- Carries a hoop of wafer pins on top of a lift shaft, in vacuum, and clamps a thin sleeve to it. Datum: the shaft's shoulder.
- Shaft: boss 29.97 mm across and 4.5 mm high; three blind M4 threads on a 22 mm circle, one at the top; at the bottom, 11 mm from centre, a 4 mm dowel stands 4 mm above the boss.
- Sleeve: lip 2 mm thick on the shoulder, land 39 mm across; below it a neck 45 mm across, then 49 mm outside from 9.2 mm under datum.
- Hoop: seat 13 mm above datum, 8 mm centring pin, three M5 screws on a 38 mm circle.
- Hoop loads: 3,120 N along the axis, 30 N m tilt, 6 N m torque.
- The hoop's angle must return after removal. No trapped air.
- Quantity: 300 a year.

The hoop has to come off and go back on, so the threads should be steel, and vacuum asks for stainless: 316, turned and polished. The cap is 49 mm across, like the sleeve, and 22 mm long. That puts the hoop's seat at 13 mm and the skirt over the sleeve's neck.

Skirt, pocket and 8 mm pilot are cut in one chucking, so the hoop is centred on the shaft's boss. The pocket is 0.5 mm deeper than the boss reaches, so the clamping force lands on the sleeve's lip.

The boss centres and the dowel only sets the angle. Its slot is 4.02 mm wide but 6 mm long in the radial direction, so the two never fight. With both clearances the cap returns within (0.01 + 0.015)/11 rad, or 0.13 degrees.

The hoop itself comes off the cap, and M5 screws in the usual 5.5 mm holes alone would let it turn 0.25/19 rad, or 0.75 degrees, either way. So the hoop's designer is asked for a 4 mm dowel 11 mm from its centre, in line with one of its M5 holes, standing 3 mm out of its seating face and pressed into a through hole, so that no air stays behind it. This enters the same slot, which runs right through the cap and is free for 4.5 mm above the shaft's dowel. With it the hoop returns on the cap within 0.01/11 rad, or 0.05 degrees, plus what its centring pin's play adds; without it the hoop's angle is not held.

Three M4 screws, drilled through to vent the shaft's blind threads, sit in counterbores 4.5 mm deep, below the hoop's seat. The hoop would close these, and the slot too, through which the gap over the boss empties. So two grooves, 1.5 mm wide and 0.5 mm deep, vent them to the rim: one runs up from the top counterbore, and one runs straight across the two lower counterbores and the slot's inner end, which the dowels leave free. The M5 threads run right through 11 mm of metal and trap no air. The model below shows the cap alone; the second dowel belongs to the hoop.

CAD program (build123d, mm):

```python
"""End cap. z = 0 is the skirt's rim, 9 mm under the shaft's shoulder; z points to the hoop, and y to the top M4 screw."""

from build123d import *

LEAD = 0.5
EDGE = 0.3
BODY_LEN = 91
ROD_PROUD = 8
SHIM = (13, 19, 0.5)  # DIN 988; none to three of them set the height from -0.5 to +1
STUD_AT = BODY_LEN + ROD_PROUD + SHIM[2]
STUD_COLLAR = 3
STUD_NECK = (12, STUD_COLLAR, 4.5)
BUTTON_T = 4
BUTTON_TOP = STUD_COLLAR + STUD_NECK[2] + BUTTON_T
SHAFT_AT = STUD_AT + BUTTON_TOP
ADAPTER_LEN = 63
NECK_AT = BODY_LEN + ADAPTER_LEN
NECK_LEN = 42.5
NECK_FLANGE_T = 12.5
NECK_FACE = NECK_LEN + NECK_FLANGE_T
BOLT = 5
DOWEL_D = 4
FLANGE_AT = NECK_AT + NECK_FACE
SEAL_FACE = 21
FLANGE_LEN = 62  # so long that the raised sleeve still covers every fold
BELLOWS_AT = FLANGE_AT + FLANGE_LEN
BELLOWS_LEN = 51
HEAD_AT, HEAD_T = BELLOWS_AT + BELLOWS_LEN - SHAFT_AT, 7
BOSS_D = 30
SLEEVE_D = 49
SLEEVE_LEN = 89
CAP_LEN = 22
SKIRT_GAP = 1
SLEEVE_AT = FLANGE_AT + SEAL_FACE + SKIRT_GAP
SLEEVE_LIP = 2
SLEEVE_TOP = SHAFT_AT + HEAD_AT + HEAD_T + SLEEVE_LIP - SLEEVE_AT
CAP_SKIRT_BORE, CAP_SEAT, CAP_POCKET = 45.5, SLEEVE_TOP - SLEEVE_LEN, 14
CAP_SCREW = 4
CAP_PCD = 22
CAP_BORE = 8
CAP_SINK = 4.5
CAP_SLOT_W, CAP_SLOT_LEN = DOWEL_D + 0.02, 6  # radial, so that the dowel only clocks the cap
TOOL_PILOT, TOOL_PCD = 8, 38  # the lift hoop's pilot and three M5
VENT_W, VENT_DEPTH, VENT_AT = 1.5, 0.5, 9  # the lower groove meets the slot's inner end, clear of the dowels' flanks
CLEAR = {2: 2.4, 3: 3.4, 4: 4.5, 5: 5.5}
SLEEVE_SCREWS = (CAP_PCD / 2, 3, 90)
TOOL_SCREWS = (TOOL_PCD / 2, 3, 30)
CAP_OUTSIDE = [(SLEEVE_D, 0, EDGE), (SLEEVE_D, CAP_LEN, 0.8)]
CAP_INSIDE = [(CAP_SKIRT_BORE, 0, LEAD), (CAP_SKIRT_BORE, CAP_SEAT), (BOSS_D, CAP_SEAT, EDGE), (BOSS_D, CAP_POCKET), (TOOL_PILOT, CAP_POCKET),
              (TOOL_PILOT, CAP_LEN, EDGE)]


def half_section(outside, inside=None):
    """The half section of a turned piece between its two contours."""
    corners = outside + (inside or [(0, outside[0][1]), (0, outside[-1][1])])[::-1]
    with BuildSketch(Plane.XZ, mode=Mode.PRIVATE) as section:
        Polygon(*[(d / 2, z) for d, z, *_ in corners], align=None)
        for d, z, *size in corners:
            if size:
                chamfer(section.vertices().sort_by_distance((d / 2, z, 0))[0], size[0])
    return section.sketch


with BuildPart() as cap:
    revolve(half_section(CAP_OUTSIDE, CAP_INSIDE), Axis.Z)
    with Locations((0, 0, CAP_LEN)):
        with PolarLocations(*SLEEVE_SCREWS):
            CounterBoreHole(CLEAR[CAP_SCREW] / 2, CAP_BORE / 2, CAP_SINK)
        with PolarLocations(*TOOL_SCREWS):
            Hole(BOLT / 2)
    with BuildSketch(Plane.XY.offset(CAP_POCKET)), Locations((0, -CAP_PCD / 2)):
        SlotOverall(CAP_SLOT_LEN, CAP_SLOT_W, rotation=90)
    extrude(amount=CAP_LEN - CAP_POCKET, mode=Mode.SUBTRACT)
    # Two grooves vent the counterbores and the slot under the hoop's seat.
    with BuildSketch(Plane.XY.offset(CAP_LEN)):
        with Locations((0, CAP_PCD / 2)):
            Rectangle(VENT_W, SLEEVE_D / 2, align=(Align.CENTER, Align.MIN))
        with Locations((0, -VENT_AT)):
            Rectangle(SLEEVE_D, VENT_W)
    extrude(amount=-VENT_DEPTH, mode=Mode.SUBTRACT)

result = cap.part
```
